Each belt in a two-link robot arm is tensioned by a roller on a swinging lever, which is locked once the spring has set it. Design the lever. Origin on the roller's axis, at the link's floor.
- Pivot: a 4 mm pin at (−40, 6), standing 3 mm out of the floor.
- Lock: an M4 screw comes up through a slot in the floor at (−17, 6).
- Roller: 20 mm across, reaching down to z = 3.5, on two bearings, 4 × 12 × 4 mm, stacked from z = 4.5; an M4 × 12 screw from above holds them.
- Spring: 10 mm across, axis at x = 18, z = 8.5, along y. It pushes toward −y on a seat at y = 3, with up to 52 N.
- Belt force on the roller: 75 N while setting, up to 145 N once locked.
- The link's cover is 18.5 mm above the floor.
- Clean room, no coating that wears.
- Two per robot, 400 a year.

The pin stands only 3 mm high, so the lever is a 3 mm plate lying on the floor. At that thickness, with two M4 threads in it, stainless 303 is the safe choice, and it needs no coating. It is milled from bar, since bosses and spring seat rise from the plate.

The spring acts 58 mm from the pivot and the roller 40 mm, so 52 N becomes 75 N on the belt.

A 6.5 mm boss lifts the bearings to 4.5 mm and touches only their inner rings. The roller screw passes 8 mm of bearing and has 4 mm of thread below. The lock's boss is 6 mm high for a longer thread. Of the 145 N on the roller the spring still bears 75 N, so the lock, 23 mm from the pivot, needs (145 − 75) × 40/23 = 122 N of friction.

The spring's lug is 13 mm wide and 15 mm high, under the cover, with a pocket 10.4 mm across and 2.5 mm deep that keeps the coil in place.

The model, in CadQuery:

```python
"""Idler lever. It swings on a pin until its spring has tensioned the belt; a screw from below then locks it. x and y count from the roller's axis, z from the link's underside, 5 mm below the floor."""

import cadquery as cq

FLOOR = 5
ROLLER_Z = 9.5
LEVER_T = 3
LEVER_PIVOT, LEVER_LOCK, LEVER_SEAT, IDLER_SPRING_Z = (-40, 6), (-17, 6), (18, 3), 13.5  # x and y from the roller
LEVER_LOCK_H = 6
LUG_W = 13

IDLER_SPRING = dict(wire=1.3, outer=10, active_coils=12, free_length=42.5, fitted_length=26)  # 52 N tensions the elbow's belt to 168 N; its peak torque needs 153

(heel, y), (x, seat) = LEVER_PIVOT, LEVER_SEAT
floor = cq.Workplane("XY", origin=(0, 0, FLOOR))

lug = (
    floor.center(x - LUG_W / 2, seat - 4)
    .box(LUG_W, 6.5, IDLER_SPRING_Z + 6.5 - FLOOR, centered=False)
    .edges("|Z")
    .fillet(1)
)

lever = (
    floor.polyline([
        (x + LUG_W / 2, seat - 4),
        (x + LUG_W / 2, seat + 2.5),
        (x - 8, seat + 2.5),
        (0, y + 5),
        (heel - 5, y + 5),
        (heel - 5, y - 5),
        (0, -7),
    ])
    .close()
    .extrude(LEVER_T)
    .edges("|Z and >X").fillet(1)
    .edges("|Z and <X").fillet(4.5)
    .edges(cq.selectors.NearestToPointSelector((x - 8, seat + 2.5, FLOOR + LEVER_T / 2))).fillet(4)
    .edges(cq.selectors.BoxSelector((-1, -8, FLOOR + 1), (1, y + 6, FLOOR + LEVER_T - 1))).fillet(10)
)

lever = (
    lever.union(floor.circle(6.5 / 2).extrude(ROLLER_Z - FLOOR))
    .union(floor.pushPoints([LEVER_LOCK]).circle(8 / 2).extrude(LEVER_LOCK_H))
    .union(lug)
)

lever = (
    lever.cut(floor.pushPoints([(0, 0), LEVER_LOCK]).circle(4 / 2).extrude(6))
    .cut(floor.pushPoints([LEVER_PIVOT]).circle(4.03 / 2).extrude(LEVER_T))
    .cut(
        cq.Workplane("XZ", origin=(x, seat + 2.5, IDLER_SPRING_Z))
        .circle((IDLER_SPRING["outer"] + 0.4) / 2)
        .extrude(2.5)
    )
)

result = lever
```
